Behind this panel sits the battery of a humanoid robot, which the operator changes several times a day. It closes the opening in the back cover and should look like part of it.

Take the middle of the opening, on the rear face of the trunk frame, as datum. At 5 mm off the frame the opening is 200.4 wide and 142.4 high with 8.2 mm corners; from there it widens outward by 1° on every side, because the cover is moulded. The cover's outer surface is curved: round the opening it stands from about 17 mm off the frame at the lower corners to 42 at the top middle. The frame has M3 threads at x = ±91, z = ±61.

The pack is 164 × 132 mm and stands 15 mm out. Its mounting ears reach x = ±97 and z = ±54, with screw heads up to 7 mm off the frame. Its main socket, 24 mm square and centred at x = 50, toward the robot's left, and z = 40, stands 27 mm off the frame and takes its plug from above. A console on it, 64 × 28 with 10 mm corners, centred at z = 38, comes out to 38 mm and must stay in reach. 150 a year, hand loads only.

With 150 a year and no load but a hand's push, a mould wouldn't pay, so the hatch is sintered from PA12 powder and painted. Printing also lets the outside follow the cover's curve exactly.

The shell is 2 mm thick and 200 × 142 mm, which leaves a gap of 0.4 mm at the lower corners, growing to 0.85 mm at the top middle. Four hollow bosses, 9.4 mm across at the foot, stand on the frame, because the skin there is well clear of it and would bow if the screws pulled on it alone. Each has a 3 mm floor under the screw's head, at the bottom of a well 6.6 mm wide, so short M3 screws do and the heads lie out of sight. At z = ±61 the bosses pass the pack's ears by 2.3 mm.

The screws have to stand several battery changes a day. Three a day on 250 days are 750 openings a year, and neither plain M3 threads in the frame's 5 mm of aluminium nor the 2 mm sockets of button heads stand that. So the frame's designer is asked to put steel wire thread inserts, M3 × 4.5 mm, into its four holes, and the screws are M3 × 8 cap screws with 2.5 mm sockets, whose 5.5 mm heads fit the wells. They go in without the thread-locker that the robot's other screws get, which could wind the inserts out with them.

A 66 × 30 mm window leaves 1 mm round the console, so the robot can be switched and charged with the hatch on.

The model, in CadQuery:

```python
"""Battery hatch. Lies flush in the back cover; the pack's button and charge inlet stand in its window.

The datum, the middle of the opening on the frame's rear face, lies at (0, 60, 218) here; y points out of the robot's back and z up.
"""

import math
import cadquery as cq

CLEAR = {2: 2.4, 2.5: 2.9, 3: 3.4, 4: 4.5, 5: 5.5, 6: 6.6, 8: 9}
CAP_HEAD = {2: 3.8, 2.5: 4.5, 3: 5.5, 4: 7, 5: 8.5, 6: 10, 8: 13}  # ISO 4762
FRAME_Y = 55
FRAME_T = 5
BATTERY = (164, 150, 132, 218)  # width, depth, height, height of its middle
CONSOLE = (64, 28, 256)
HATCH, HATCH_SCREWS = (200, 142), [(x, BATTERY[3] + z) for x in (-91, 91) for z in (-61, 61)]
WALL = 2
POST_FLOOR = 3
WELL_BOSS = 9.4
DRAFT = 1
REACH = 130  # along y, beyond the skin
TORSO_SKIN = ((24, -123, 123, -87, 85, 3.3), (60, -128, 128, -92, 88, 3.2), (110, -130, 130, -99, 90, 3), (190, -141, 141, -113, 96, 2.8),
              (270, -159, 159, -121, 102, 2.9), (330, -165, 165, -115, 102, 3.2), (385, -164, 164, -98, 95, 3.2), (407, -155, 155, -86, 89, 3),
              (427, -122, 122, -74, 82, 2.5), (448, -93, 93, -62, 74, 2.2), (462, -73, 73, -53, 65, 2))


def even(rows):
    """Rows at even steps, on curves that pass through the given ones and never overshoot them."""
    steps = [math.hypot(b[0] - a[0], max(abs(v - u) for u, v in zip(a[1:5], b[1:5]))) for a, b in zip(rows, rows[1:])]
    rates = [[(v - u) / h for u, v in zip(a, b)] for a, b, h in zip(rows, rows[1:], steps)]
    slopes = [rates[0], *([2 * p * q / (p + q) if p * q > 0 else 0 for p, q in zip(a, b)] for a, b in zip(rates, rates[1:])), rates[-1]]
    run, out, count = [sum(steps[:k]) for k in range(len(steps) + 1)], [], min(2 * len(rows) + 2, 24)
    for i in range(count):
        s = i * run[-1] / (count - 1)
        k = min(sum(r <= s for r in run), len(steps)) - 1
        t, h = (s - run[k]) / steps[k], steps[k]
        out.append([(1 + 2 * t) * (1 - t) ** 2 * a + t * (1 - t) ** 2 * h * p + t * t * (3 - 2 * t) * b + t * t * (t - 1) * h * q
                    for a, b, p, q in zip(rows[k], rows[k + 1], slopes[k], slopes[k + 1])])
    return out


def girth(z, x0, x1, y0, y1, n, count=32):
    """Points round one row. They start at a rear corner, outside the hatch."""
    points = []
    for k in range(count):
        angle = math.radians(45 + 360 * k / count)
        c, s = math.cos(angle), math.sin(angle)
        reach = (abs(c) ** n + abs(s) ** n) ** (-1 / n)
        points.append(cq.Vector((x0 + x1) / 2 + (x1 - x0) / 2 * reach * c, reach * s * (y1 if s > 0 else -y0), z))
    return points


def skin(rows, depth=0.0):
    """The smooth solid through the rows, or the room that lies a depth under it, which runs out at the bottom. It tapers along the mould's pull, y."""
    steps = even(rows)
    grid = rings = [girth(*row) for row in steps]
    low, high = rows[0][0], rows[-1][0]
    if depth:
        rings = [[p - (ring[(j + 1) % len(ring)] - ring[j - 1]).cross(grid[min(i + 1, len(grid) - 1)][j] - grid[max(i - 1, 0)][j]).normalized() * depth
                  for j, p in enumerate(ring)] for i, ring in enumerate(grid)]
        for end, z in ((0, low - 0.5), (-1, high - depth)):
            rings[end] = [cq.Vector(p.x, p.y, z) for p in rings[end]]
    rings = [[drafted(p, row, low, high) for p in ring] for ring, row in zip(rings, steps)]
    wires = [cq.Wire.assembleEdges([cq.Edge.makeSpline(ring, periodic=True, parameters=list(range(len(ring) + 1)))]) for ring in rings]
    return cq.Workplane(obj=cq.Solid.makeLoft(wires))


def drafted(p, row, low, high):
    x0, x1 = row[1:3]
    lean = p.y * math.tan(math.radians(DRAFT))
    return p - cq.Vector((2 * p.x - x0 - x1) / (x1 - x0), 0, (2 * p.z - low - high) / (high - low)) * lean


def cones(points, d, start, end):
    """Drafted posts along y, with diameter d at the start."""
    length = end - start
    top = d / 2 + length * math.tan(math.radians(DRAFT))
    return cq.Workplane().newObject(
        [cq.Solid.makeCone(d / 2, top, length, cq.Vector(x, start, z), cq.Vector(0, 1, 0)) for x, z in points])


def panel(width, height, middle, radius, start, end):
    """A block along y with rounded corners, its middle at the given height."""
    return (cq.Workplane("XZ", origin=(0, start, middle))
            .rect(width, height).extrude(start - end)
            .edges("|Y").fillet(radius))


foot = FRAME_Y + FRAME_T

# The bosses and the cuts for M3 cap screws that go in from outside, into wire thread inserts in the frame.
bosses = cones(HATCH_SCREWS, WELL_BOSS, foot, REACH)
heads = cones(HATCH_SCREWS, CAP_HEAD[3] + 1.1, foot + POST_FLOOR, REACH)
holes = (cq.Workplane("XZ", origin=(0, foot, 0))
         .pushPoints(HATCH_SCREWS).circle(CLEAR[3] / 2).extrude(-POST_FLOOR))

room = skin(TORSO_SKIN, WALL).cut(bosses)
window = panel(CONSOLE[0] + 2, CONSOLE[1] + 2, CONSOLE[2], 11, foot, REACH)

result = (
    skin(TORSO_SKIN)
    .intersect(panel(*HATCH, BATTERY[3], 8, foot - 5, REACH))
    .cut(room)
    .cut(heads)
    .cut(holes)
    .cut(window)
)
```
